Each wheel's outer side needs a cover that looks finished, since visitors see it all day. Take z outward from the rim's flat outer face. The rim is 112 mm across; from its edge the tyre's side rises to z = 2 at 124 mm. A central boss, 64 mm across, ends at z = 8.5, and at its root, from z = 0 to 3.5, it is cut back to 62.2 mm.

The cover must hide the boss, the joint between rim and tyre, and two 11 mm gauge holes on a 77 mm circle. Service staff take it off to reach those holes, so no screws to lose, please. It must stay on when the wheel, at up to 103 rpm, hits a 15 mm cable cover. 240 a year.

The step at the boss's root is a ready-made catch, so the cap snaps on. Six fingers, each spanning 15°, reach down around the boss. They are 1 mm thick, and their barbs stand 0.6 mm inside the boss's radius. Passing it would strain a flat finger by about 1.5 × 1 × 0.6 / 6.4² = 2.2 %. These are curved, which puts the inner corners of the root 0.68 mm from the neutral axis instead of 0.5, so the strain there is 2.2 × 0.68 / 0.5 = 3.0 %, which PA12 takes. The barbs slope on both sides, so the cap also pulls off again. I estimate about 90 N for that, still to be tested. The slope gives hands no hold, so staff lever the edge up with a flat blade, at most 0.8 mm thick, in the 1 mm gap over the tyre.

Hooks like these are undercuts. Powder printing makes them without a tool, which suits 240 a year.

The face is 2 mm thick and passes 0.5 mm over the boss. A ring near the edge stands on the rim and sets the height. The outside slopes from 90 mm across to 115, which covers the joint with the tyre without touching it. Sixty shallow flutes decorate the slope.

CAD program (build123d, mm):

```python
"""Hub cap. The rim's flat outer face, z = 0 in the brief, lies at z = 19 here."""

import math
from build123d import *

RIM_D = 112
CAP_D, CAP_FACE_D, CAP_Z, CAP_FLUTES = 115, 90, 30, 60
RIM_OUT = 19
BOSS_D = 64


def half_section(points):
    """A turned piece's outline, from (radius, z)."""
    with BuildSketch(Plane.XZ) as section:
        Polygon(*points, align=None)
    return section.sketch


CAP_GROOVE = (BOSS_D - 1.8, RIM_OUT, RIM_OUT + 3.5)  # the cap's hooks catch here

base, hook = RIM_OUT + 1.5, BOSS_D / 2
with BuildPart() as cap:
    revolve(half_section([(0, CAP_Z), (CAP_FACE_D / 2 - 1, CAP_Z), (CAP_FACE_D / 2, CAP_Z - 0.6), (CAP_D / 2, base + 1), (CAP_D / 2, base), (RIM_D / 2 - 1, base), (RIM_D / 2 - 1, RIM_OUT), (RIM_D / 2 - 3, RIM_OUT), (RIM_D / 2 - 3, base + 0.5), (CAP_FACE_D / 2 - 1, CAP_Z - 2), (0, CAP_Z - 2)]), Axis.Z)
    slope = math.degrees(math.atan2(CAP_Z - base - 1.6, (CAP_D - CAP_FACE_D) / 2))
    with PolarLocations((CAP_D + CAP_FACE_D) / 4, CAP_FLUTES):
        with Locations(Pos(0, 0, (CAP_Z + base + 0.4) / 2) * Rot(0, slope, 0)):
            Box(12.5, 2, 0.9, mode=Mode.SUBTRACT)
    finger = half_section([(hook + 0.1, CAP_Z - 1), (hook + 0.1, CAP_GROOVE[2]), (hook - 0.6, CAP_GROOVE[2] - 0.7), (hook - 0.6, CAP_GROOVE[2] - 1.1), (hook + 0.3, RIM_OUT + 0.5), (hook + 1.1, RIM_OUT + 0.5), (hook + 1.1, CAP_Z - 1)])
    for k in range(6):  # snap hooks with a barb of 0.6, whose ramps let go at about 90 N
        revolve(Rot(0, 0, 60 * k) * finger, Axis.Z, 15)

result = cap.part
```
